A spindle brake pulls two shoes together on a screw until they grip a cone on the spindle. This is the far shoe, which the screw pulls.

The datum is the point on the screw's axis nearest the spindle; "along" means along the screw.
- Screw: M10, turned by a lever through 40 degrees. It passes 73 mm from the spindle axis, at right angles to it, and its thread reaches 49 mm along.
- Guide: a 28 mm bore in the body, parallel to the screw, 4 mm nearer the spindle. It ends 63 mm along.
- Cone: 65.5 mm radius level with the screw, half angle 15 degrees, wider toward the rear of the spindle, hardened steel.
- A return spring, 14 mm across, pushes on the shoe 30 mm along.
- The screw pulls with 4.5 kN. The shoe must not turn or stick.
- For assembly, the shoe must slide back 12 mm.
- 600 a year.

The shoe is also the nut of the brake, so it must hold a thread, resist turning and wear kindly against a hard cone. Cast iron does the first and the last; the place of the screw hole sees to the turning.

I turn it as a plug 27.98 mm in diameter and tap the M10 hole 4 mm off its centre. With the screw off centre in a round bore, the shoe cannot spin, and no key is needed.

It is 20 mm long, from 30 to 50 mm along. That leaves 13 mm behind it for assembly. About 19 mm of thread is engaged, so 4.5 kN shears the iron at roughly 10 MPa.

Last, a ball mill hollows the inner edge to the spindle's cone, at the place where the shoe stands when the brake is set. There the surface lies about 30 degrees to the direction of travel. That is steep enough for the spring to push the shoe off again, and it still puts more force on the cone than the screw pulls.

CAD program (CadQuery, mm):

```python
"""Threaded shoe.

The origin is the brief's datum. The screw lies along Z, with this shoe on the minus side:
30 mm along is Z = -30. The spindle axis lies toward +Y, the spindle's rear toward +X.
"""

from math import radians, tan
import cadquery as cq

EDGE = 0.5
CLOSE = 0.01  # the play of a face that is ground to suit its measured mate
COARSE = {4: 0.7, 5: 0.8, 6: 1, 8: 1.25, 10: 1.5, 12: 1.75}

DRUM_R = 65.5
DRUM_TAPER = 15
BRAKE_Z = 73.5


def drum(z):
    """The diameter of the brake cone; it grows rearward, so that the shoes draw the flange onto the body."""
    return 2 * (DRUM_R + (BRAKE_Z - z) * tan(radians(DRUM_TAPER)))


BRAKE_OFF = 73
BRAKE_TURN = 40
SHOE_D = 28
SHOE_Z = (30, 50)
CLAMP_D = 10
SHOE_AT = (0, 4)  # the shoes lie nearer the spindle than their screw: they can't spin, and meet the cone at 30 degrees, too steep to stick
SHOE_TRAVEL = COARSE[CLAMP_D] * BRAKE_TURN / 2 / 360
SHOE_LIFT = SHOE_TRAVEL - 0.05  # the rest of the travel takes up the fits and stretches the shaft


def shoe_cone(side):
    """Where the spindle's cone lies on a shoe when the brake is set."""
    return (
        cq.Workplane("XY", origin=(0, BRAKE_OFF, side * SHOE_LIFT))
        .polyline([
            (-SHOE_D, 0),
            (SHOE_D, 0),
            (SHOE_D, -drum(BRAKE_Z - SHOE_D) / 2),
            (-SHOE_D, -drum(BRAKE_Z + SHOE_D) / 2),
        ])
        .close()
        .revolve(360, (0, 0), (1, 0))
    )


side = -1
bore = CLAMP_D

result = (
    cq.Workplane("XY", origin=(*SHOE_AT, side * SHOE_Z[0]))
    .circle(SHOE_D / 2 - CLOSE)
    .extrude(side * (SHOE_Z[1] - SHOE_Z[0]))
    .faces("|Z")
    .edges()
    .chamfer(EDGE)
    .cut(cq.Workplane("XY").circle(bore / 2).extrude(side * SHOE_Z[1]))
    .cut(shoe_cone(side))
)
```
